Needed: the piece that holds a micro servo in a small robot's gripper and carries the fingers in front of it. Datum: the middle of the piece on the plane where the servo's ears seat; y points forward, z up.

- The servo's body, 22.6 x 12 mm, is centred at y = 2.5 and stands up through this plane. Its ears seat from below, with M2 screws at y = -11.4 and 16.4. Its lead goes through first.
- Behind, a plate stands against y = -24; in front, another against y = 24. Both are 1.5 mm thick, with 3.7 mm holes 8 mm to each side at z = 8. The kit's fasteners grip 3.0 mm.
- Load: 0.5 N down at y = 94.5, and 0.35 N of servo and fingers at about y = 20, all carried by the rear plate.
- Mass counts, as it is lifted. Free corners are rounded.
- 10,000 a year.

Two upright plates 48 mm apart with a servo between them call for a small channel. It is 5052-H32 aluminium, 1.5 mm thick, which with either plate makes up the fasteners' 3.0 mm. A progressive die pierces it and bends up both ends. The flanges are 12 mm high, 24 mm wide and have three holes each at 8 mm height; the outer two take the fasteners.

The window is 12.5 x 23.4 mm. The extra 0.8 mm of length lets the servo tip in after its lead. Two 2.2 mm holes take the screws, and 1.1 mm of metal is left between each hole and the window. That is less than the sheet's thickness, and pierced together they would leave an equally thin wall in the die. So the die cuts the window first and the two holes at a later station, with the sheet clamped round them to keep the narrow web from bulging.

The weakest section is beside the window, where two strips of 5.75 mm remain: 11.5 x 1.5² / 6 = 4.3 mm³. The moment at its rear end is 0.5 x 104 + 0.35 x 29 = 62 N mm, so the stress is about 14 MPa, far below yield.

CAD program (build123d, mm):

```python
"""Servo cradle."""

from typing import NamedTuple
from build123d import *

GRID, HOLE, SHEET, BEND_R, CORNER_R = 8, 3.7, 1.5, 1.5, 4
FLANGE = 12                                  # outside height of a flange with one row of holes
MICRO_L = 22.6
MICRO_W = 12
MICRO_MID = -5.5
MICRO_EARS = 27.8
CARRIER_BACK = -24
CRADLE_L = 48
CRADLE_FRONT = CARRIER_BACK + SHEET + CRADLE_L
GRIP_X = CRADLE_FRONT - 2 * GRID


def row(count):
    """Places of a centred row of grid holes."""
    return [(k - (count - 1) / 2) * GRID for k in range(count)]


def field(columns, rows):
    return [(x, y, HOLE) for x in row(columns) for y in row(rows)]


class Fold(NamedTuple):
    """A perforated sheet with its outer face on z = 0 and flanges that rise at its two y edges."""
    length: float
    edges: tuple
    flanges: tuple
    holes: list
    flange_holes: list = []                  # x, height above the outer face
    windows: list = []                       # x, y, length, width
    corner: float = CORNER_R


def flanged(columns, rows):
    half = (rows + 1) * GRID / 2
    return Fold(columns * GRID, (-half, half), (FLANGE, FLANGE), field(columns, rows), [(x, GRID) for x in row(columns)])


CRADLE_WINDOW_Y = GRIP_X + MICRO_MID - (CRADLE_FRONT - CRADLE_L / 2)
SERVO_CRADLE = flanged(3, 5)._replace(holes=[(0, CRADLE_WINDOW_Y + b * MICRO_EARS / 2, 2.2) for b in (-1, 1)],
                                      windows=[(0, CRADLE_WINDOW_Y, MICRO_W + 0.5, MICRO_L + 0.8)])  # long enough to tip the servo in, lead first
fold = SERVO_CRADLE

(y0, y1), (h0, h1) = fold.edges, fold.flanges
with BuildPart() as part:
    with BuildSketch(Plane.YZ) as section:
        with Locations((y0, 0)):
            Rectangle(y1 - y0, SHEET, align=Align.MIN)
        for y, height in ((y0, h0), (y1 - SHEET, h1)):
            if height:
                with Locations((y, 0)):
                    Rectangle(SHEET, height, align=Align.MIN)
        for y, inward, height in ((y0, 1, h0), (y1, -1, h1)):
            if height:
                fillet(section.vertices().sort_by_distance((y + inward * SHEET, SHEET, 0))[0], BEND_R)
                fillet(section.vertices().sort_by_distance((y, 0, 0))[0], BEND_R + SHEET)
    extrude(amount=fold.length / 2, both=True)
    tips = [(y0 + SHEET / 2, h0) if h0 else (y0, SHEET / 2), (y1 - SHEET / 2, h1) if h1 else (y1, SHEET / 2)]
    fillet([part.edges().sort_by(lambda edge: (edge.center() - Vector(end * fold.length / 2, y, z)).length)[0] for end in (-1, 1) for y, z in tips], fold.corner)
    with BuildSketch():
        for x, y, diameter in fold.holes:
            with Locations((x, y)):
                Circle(diameter / 2)
        for x, y, length, width in fold.windows:
            with Locations((x, y)):
                RectangleRounded(length, width, 0.8)
    extrude(amount=SHEET, mode=Mode.SUBTRACT)
    if fold.flange_holes:
        with BuildSketch(Plane.XZ):
            with Locations(*fold.flange_holes):
                Circle(HOLE / 2)
        extrude(amount=y1 - y0, both=True, mode=Mode.SUBTRACT)

result = part.part
```
